- Floor and both end walls of the sealed body of a panel-washing robot; IP65, outdoors; 150 a year.
- Datum: middle of the floor's underside, x to the rear, z up.
- Side plates, 572 long and 134.2 high, join it permanently at y ±165.24.
- Fans at x ±210: 50 inlet, four M4 on a 78 circle. Round each: M3 at (±64, ±28), (±64, ±84), (±28, ±114); M5 pins at (0, ±74); an M8 sensor at y +55 in front, −55 behind.
- Battery pillars: M5 at (±125, ±70). M16 × 1 drains at (±250, ±149), M16 camera at (65, −146).
- Front wall: M16 at y −70, −30 and 70, z 40. Rear wall: M16 at (70, 40) and (−110, 101), M22 at (115, 101).
- Lid: M4 at y ±135, z 127, both ends; its underside is at z 137.5, over a gasket squeezed to 3.3.
- Loads: 4.6 kg battery, 75 N suction at each fan.

The body must be watertight, so I want few seams. One 5052-H32 sheet, laser-cut and folded twice, gives floor and end walls without a joint between them. Only the edges along the two side plates are left to weld, and 5052 folds and welds well.

The sheet is 3.04 thick so that it can hold threads itself: an M3 skirt screw gets six turns, and the M16 drains three. That saves loose nuts inside the body. Fittings with long stems get clearance holes, and the lid's four end screws get holes for blind clinch nuts. These must be closed at the inner end, because the screws lie below the gasket and come out with the lid. All other holes go right through too, so the screws and flanges that stay in them are bedded in sealant.

Both folds have an inside radius of one thickness. The outer skirt screws lie 9 mm from the end walls, close to the bends, so these holes are drilled after folding. The walls stop at 134.2, which leaves the gasket its 3.3.

The model, in CadQuery:

```python
"""Hull pan. Here z = 0 lies 20 below the datum: the floor's underside is at z 20."""

import cadquery as cq

THIN = 1.52
THICK = 3.04
PLATE = 4.76
CLEAR = {3: 3.4, 4: 4.5, 5: 5.5, 6: 6.6, 8: 8.5, 10: 10.5, 16: 16.5, 22: 22.5}
CLINCH = {3: (4.2, 6.3, 1.5), 4: (5.4, 7.9, 2), 5: (6.35, 8.7, 2)}  # self-clinching nuts: hole, outside, height
HULL_L, HULL_W, FLOOR_Z, LID_Z = 572, 340, 20, 159
LID_SCREW_Z = 147
LID_SCREW_Y = 135
GASKET_GAP = 3.3
END_X, SIDE_Y = HULL_L / 2, HULL_W / 2
SIDE_IN, FLOOR_TOP, LID_UNDER = SIDE_Y - PLATE, FLOOR_Z + THICK, LID_Z - THIN
WALL_TOP = LID_UNDER - GASKET_GAP
SOCKET_Y = 70
SOCKET_Z = 60
GLAND_Y = 30
PANEL_Z = 121
SWITCH_Y = 115
CHARGE_Y = -110
CAMERA_AT = (65, -146)
FLOOR_DRAIN_AT = (250, 149)
DISC_X = 210
FAN_PCD = 78
FAN_INLET = 50
CUP_LONGER = 100
CUP_PIN_Y = 74
SKIRT_SCREW = 64
SKIRT_SCREW_PITCH = 56
PRESSURE_AT = 55
PILLAR_AT = (125, 70)
SIDES = (-1, 1)


def corners(a, b):
    return [(i * a, j * b) for i in SIDES for j in SIDES]


# front, rear
ENDS = [cq.Workplane(cq.Plane((s * END_X, 0, 0), (0, s, 0), (s, 0, 0))) for s in SIDES]
CUPS = [cq.Workplane(cq.Plane((s * DISC_X, 0, FLOOR_TOP), (s, 0, 0), (0, 0, 1))) for s in SIDES]
FLOOR = cq.Workplane("XY", origin=(0, 0, FLOOR_TOP))
SKIRT_SCREWS = [p for k in (0.5, 1.5) for p in corners(SKIRT_SCREW, k * SKIRT_SCREW_PITCH)] + corners(SKIRT_SCREW_PITCH / 2, SKIRT_SCREW + CUP_LONGER / 2)
LID_END_HOLES = [(s * LID_SCREW_Y, LID_SCREW_Z) for s in SIDES]
HEAD_SOCKET, VALVE, GLAND = ((y, SOCKET_Z) for y in (SOCKET_Y, -SOCKET_Y, GLAND_Y))
SWITCH, CHARGE = ((y, PANEL_Z) for y in (SWITCH_Y, CHARGE_Y))

# a sheet bent at an inside radius of one thickness
inside = (
    cq.Workplane("XY", origin=(0, 0, FLOOR_TOP))
    .box(HULL_L - 2 * THICK, 2 * SIDE_IN, WALL_TOP - FLOOR_TOP, centered=(True, True, False))
    .edges("|Y and <Z")
    .fillet(THICK)
)
pan = (
    cq.Workplane("XY", origin=(0, 0, FLOOR_Z))
    .box(HULL_L, 2 * SIDE_IN, WALL_TOP - FLOOR_Z, centered=(True, True, False))
    .edges("|Y and <Z")
    .fillet(2 * THICK)
    .cut(inside)
)

for cup in CUPS:
    pan = (
        pan.copyWorkplane(cup)
        .pushPoints([(0, 0)]).hole(FAN_INLET, THICK)
        .copyWorkplane(cup)
        .polarArray(FAN_PCD / 2, 45, 360, 4).hole(CLEAR[4], THICK)
        .copyWorkplane(cup)
        .pushPoints([(0, -PRESSURE_AT)]).hole(CLEAR[8], THICK)
        .copyWorkplane(cup)
        .pushPoints(SKIRT_SCREWS).hole(3, THICK)
        .copyWorkplane(cup)
        .pushPoints([(0, s * CUP_PIN_Y) for s in SIDES]).hole(5, THICK)
    )

pan = (
    pan.copyWorkplane(FLOOR)
    .pushPoints(corners(*PILLAR_AT)).hole(CLEAR[5], THICK)
    .copyWorkplane(FLOOR)
    .pushPoints([CAMERA_AT]).hole(CLEAR[16], THICK)
    .copyWorkplane(FLOOR)
    .pushPoints(corners(*FLOOR_DRAIN_AT)).hole(16, THICK)
)

for end, panel_holes in zip(ENDS, ([HEAD_SOCKET, VALVE, GLAND], [HEAD_SOCKET, CHARGE])):
    pan = (
        pan.copyWorkplane(end)
        .pushPoints(panel_holes).hole(CLEAR[16], THICK)
        .copyWorkplane(end)
        .pushPoints(LID_END_HOLES).hole(CLINCH[4][0], THICK)
    )
pan = pan.copyWorkplane(ENDS[1]).pushPoints([SWITCH]).hole(CLEAR[22], THICK)

result = pan
```
